Job: the fixed half of the ramp hinge. Two of these hold the hinge bolt, one on each side of the ramp's own barrel.

Datum is the middle of the hinge, on its axis. The axis runs 8 mm above a 3 mm aluminium plate, to which the piece is joined for good. The ramp's barrel with its bushes reaches 33 mm to each side and needs about 1 mm of play. The bolt is M10 × 140 in stainless steel, with an 11.4 mm high lock nut, and it must clamp nothing that turns.

A wheel can put 1.5 kN on one knuckle, counting a bump. Salt water and sand get everywhere. We need 160 a year.

The bolt sets the length. From 34 mm outward, 28 mm each side gives 124 mm overall. With the nut that makes 135.4, so 4.6 mm of thread shows. The bolt's last 32 mm are thread, so in the knuckle at the nut only 12 mm of plain shank bears. Over 12 mm of a 10 mm bolt, 1.5 kN presses with only 12.5 MPa, so aluminium will do, and 6061-T6 welds to the plate.

It is turned from bar: 22 mm outside, bored 10.5 so that the bolt passes two separately welded knuckles, with 0.5 mm chamfers. A 22 mm round would need 11 mm of height and there are 8, so a flat is milled 8 mm from the axis. The flat is 15 mm wide, which makes the knuckle stand square for welding, and 2.7 mm of metal remains under the bore.

The model, in OpenSCAD:

```openscad
// Deck knuckle.
//
// z runs outward along the hinge's axis, from the end beside the ramp's barrel,
// 34 from the middle of the hinge. x runs up from the plate.

$fn = 96;

DECK_Z = 700;
KNUCKLE_D = 22;
KNUCKLE_SHORT = 28;
DECK_LEAF_T = 3;
HINGE_Z = DECK_Z + 11;
HINGE_BORE = 10.5;

eps = 0.01;

// A turned ring with chamfered rims.
module sleeve(outside, bore, length, edge = 0.5) {
    a = bore / 2;
    b = outside / 2;
    rotate_extrude()
        polygon([
            [a + edge, 0], [b - edge, 0], [b, edge], [b, length - edge],
            [b - edge, length], [a + edge, length], [a, length - edge], [a, edge]
        ]);
}

difference() {
    sleeve(KNUCKLE_D, HINGE_BORE, KNUCKLE_SHORT);

    // the flat that it stands on
    translate([DECK_Z + DECK_LEAF_T - HINGE_Z - KNUCKLE_D, -KNUCKLE_D, -eps])
        cube([KNUCKLE_D, 2 * KNUCKLE_D, KNUCKLE_SHORT + 2 * eps]);
}
```
